This plate is the frame of a plotter's pen head and stands 11 mm in front of the centre line of the arm it travels along. With u along the arm and v up from that line, it locates M5 roller bolts at (±15.5, -15.45) and, adjustable in height, at (±30, 15.45), a NEMA 17 motor behind it at (0, 32.5) with a 22 mm pilot and M3 holes on a 31 mm square, a guide rail in front with M3 screws at (0, -18) and (0, -38), and an M2.5 spring pin that can be set from (-14.5, -30) to (-14.5, -43). The motor's cable is tied to an M3 screw at (-31.5, 26), and a spare M2.5 pin sits at (18.5, -28). A 6 mm wide belt arrives behind it from both sides at v = 0 and needs anchoring against 23 N; end stops meet it at u = -22, v = -38 to -41, and u = 22, v = -10 to -12. The pen may be knocked with 30 N 63 mm below the arm's centre line, weight should stay low, and 2,000 are needed a year.

Low weight points to aluminium. In 3 mm 6061-T6 the plate weighs about 30 g, against 90 g in steel. It is laser cut, then milled and tapped.

Wings 69 mm wide carry the upper rollers, whose holes are slots with 1 mm of height adjustment to press them on the arm. Below, the body narrows to 44 mm, so its straight edges at u = ±22 are the faces that meet the stops.

The belt needs an anchor without extra brackets. A notch in each wing leaves a finger. The belt comes through from behind, folds round the finger's inner edge and lies on the front, where a clamp screws into an M2.5 thread. That edge is milled to a full 1.5 mm radius, since a cut edge would crease the belt.

The plate's top edge lies below the motor's centre, so only the two lower motor screws are used. The spring pin has a 13 mm slot. The knock still has to be tested.

The model, in CadQuery:

```python
"""Head plate.

x is u, y is v, and z = 0 is the plate's back, 11 mm in front of the arm's centre line.
"""

from math import hypot
import cadquery as cq

CLEAR = {2: 2.4, 2.5: 2.9, 3: 3.4, 4: 4.5, 5: 5.5}
FITTED = {3: 3.2, 5: 5.2}
MOTOR_HOLES = 31
PILOT_D = 22
MOTOR_SQUARE = [(i * MOTOR_HOLES / 2, j * MOTOR_HOLES / 2) for i in (-1, 1) for j in (-1, 1)]
PRELOAD = 0.05  # of the rollers in the arm's grooves
HEAD_T = 3
WING_HALF, WING_TOP, WING_R = 34.5, 29, 3
FINGER_IN, FINGER_END, FINGER_R, FINGER_PILOT = 27.5, -4.5, 1.5, 1  # the belt folds round a finger's inner edge, which is fully rounded
FOLD_U = FINGER_IN + FINGER_R
JAW_AT = (31.5, 6.5)
NOTCH_IN, NOTCH_TOP, NOTCH_R, SHOULDER = 20, 3.5, 0.8, -9.5
BODY_HALF, BODY_END = 22, -48
ROLLER_V = 15.5 - PRELOAD
TOP_ROLLERS = [(side * 30, ROLLER_V) for side in (-1, 1)]
LOW_ROLLERS = [(side * 15.5, -ROLLER_V) for side in (-1, 1)]
ROLLER_SLOT = (1, 5.3)  # the top rollers are pressed down on the arm in slots; all four bolts are tightened to 2.5 N m
JAW_SCREWS = [(side * JAW_AT[0], JAW_AT[1]) for side in (-1, 1)]
LIFT_V = 32.5
LIFT_SCREWS = [(u, LIFT_V + v) for u, v in MOTOR_SQUARE if v < 0]
LOOM_POSTS = [(side * (WING_HALF - WING_R), WING_TOP - WING_R) for side in (-1, 1)]
TOOL_HOLES = [(side * 19, -45) for side in (-1, 1)]
SPRING_PIN, SPRING_SLOT, SPARE_PIN = (-14.5, -30), 13, (18.5, -28)
GUIDE_PITCH = 20
GUIDE_V = -28
GUIDE_SCREWS = [(0, GUIDE_V + side * GUIDE_PITCH / 2) for side in (-1, 1)]


def corners(*places):
    """A test for the edges that lie at these places or at their mirror images in x."""
    return lambda e: any(hypot(abs(e.Center().x) - x, e.Center().y - y) < 0.01 for x, y in places)


def mirrored(half):
    """A closed outline from its right half."""
    return [*half, *[(-x, y) for x, y in reversed(half)]]


def head_plate_blank():
    notch = [(BODY_HALF, SHOULDER), (NOTCH_IN, SHOULDER), (NOTCH_IN, NOTCH_TOP), (FINGER_IN, NOTCH_TOP), (FINGER_IN, FINGER_END), (WING_HALF, FINGER_END)]
    return (
        cq.Workplane("XY")
        .polyline(mirrored([(BODY_HALF, BODY_END), *notch, (WING_HALF, WING_TOP)]))
        .close()
        .extrude(HEAD_T)
        .edges("|Z")
        .filter(corners((BODY_HALF, BODY_END), (WING_HALF, WING_TOP)))
        .fillet(WING_R)
        .edges("|Z")
        .filter(corners(*notch))
        .fillet(NOTCH_R)
        .pushPoints([(0, LIFT_V)])  # NEMA 17 face
        .circle((PILOT_D + 0.3) / 2)
        .cutBlind(HEAD_T)
        .pushPoints(LIFT_SCREWS)
        .circle(CLEAR[3] / 2)
        .cutBlind(HEAD_T)
        .pushPoints(LOW_ROLLERS)
        .circle(FITTED[5] / 2)
        .cutBlind(HEAD_T)
        .pushPoints(TOP_ROLLERS)
        .slot2D(sum(ROLLER_SLOT), ROLLER_SLOT[1], 90)
        .cutBlind(HEAD_T)
        .pushPoints(JAW_SCREWS)
        .circle(2.5 / 2)
        .cutBlind(HEAD_T)
        .pushPoints(LOOM_POSTS + TOOL_HOLES + GUIDE_SCREWS + [SPARE_PIN])
        .circle(3 / 2)
        .cutBlind(HEAD_T)
        .pushPoints([(SPRING_PIN[0], SPRING_PIN[1] - SPRING_SLOT / 2)])  # the pin's place sets the pen force
        .slot2D(SPRING_SLOT + 3, 3, 90)
        .cutBlind(HEAD_T)
    )


ROUNDING_END = (FINGER_IN - FINGER_PILOT / 2, NOTCH_TOP - NOTCH_R)

u, v = ROUNDING_END
plate = head_plate_blank()
for side in (-1, 1):  # the rounding of a finger, and its run-out in the notch's corner
    rounding = (
        cq.Sketch()
        .push([(side * (u + FOLD_U) / 2, HEAD_T / 2)])
        .rect(FOLD_U - u, HEAD_T + 2)
        .reset()
        .push([(side * FOLD_U, HEAD_T / 2)])
        .circle(FINGER_R, mode="s")
        .reset()
        .clean()
    )
    end = cq.Workplane("XZ", origin=(0, v, 0))
    plate = plate.cut(end.placeSketch(rounding).extrude(v - FINGER_END))
    plate = plate.cut(end.placeSketch(rounding).revolve(180, (side * u, 0, 0), (side * u, side, 0)))

result = plate
```
